- Seals a motor's power socket in the window of an aluminium housing, to IP55.
- Datum: the window's centre. The window is 19.4 x 6.2 mm with corners of radius 2.5 mm.
- The socket's nose has a groove all round. Its floor lies 0.8 mm inside the window's wall, and it is 1.3 mm high.
- Socket and gasket are pushed into the window together from inside the motor, past a 30° lead-in. The gasket mustn't roll out of its groove.
- No movement in use; the housing reaches about 100 °C. The air carries dust, water jets and some oil.
- The push must be light enough for hand assembly.
- 20,000 a year.

A static seal in a plain groove needs no lip. I take a round cord of 1 mm, moulded as a closed loop in the window's own shape.

The space between groove floor and wall is 0.8 mm, so the cord is squeezed by 0.2 mm, a fifth. It fills 0.785 / (1.3 x 0.8) = 75% of the groove, which leaves room for the rubber to spread and to swell when warm.

The loop is made to lie on the groove's floor unstretched. A round ring stretched over this long shape would pull tight at the corners and stand off along the sides, where it could catch on the lead-in.

NBR stands oil and presses well in a simple two-part mould. At 100 °C it works near its limit, so its set after long running has to be tested.

The part in CadQuery (millimetres):

```python
"""Power gasket. A round cord, squeezed by a fifth between nose and window; it fills three quarters of its groove."""

import cadquery as cq

RING_CORD = 1
RING_GROOVE_DEEP = 0.8
POWER_WINDOW = (19.4, 6.2)
WINDOW_R = 2.5

inset = RING_GROOVE_DEEP - RING_CORD / 2
width, length = POWER_WINDOW
radius = WINDOW_R - inset
straight_x = width - 2 * WINDOW_R
straight_y = length - 2 * WINDOW_R
start = (-straight_x / 2, length / 2 - inset)

path = (
    cq.Workplane("XY")
    .moveTo(*start)
    .line(straight_x, 0)
    .tangentArcPoint((radius, -radius))
    .line(0, -straight_y)
    .tangentArcPoint((-radius, -radius))
    .line(-straight_x, 0)
    .tangentArcPoint((-radius, radius))
    .line(0, straight_y)
    .tangentArcPoint((radius, radius))
    .close()
)

result = cq.Workplane("YZ", origin=(*start, 0)).circle(RING_CORD / 2).sweep(path)
```
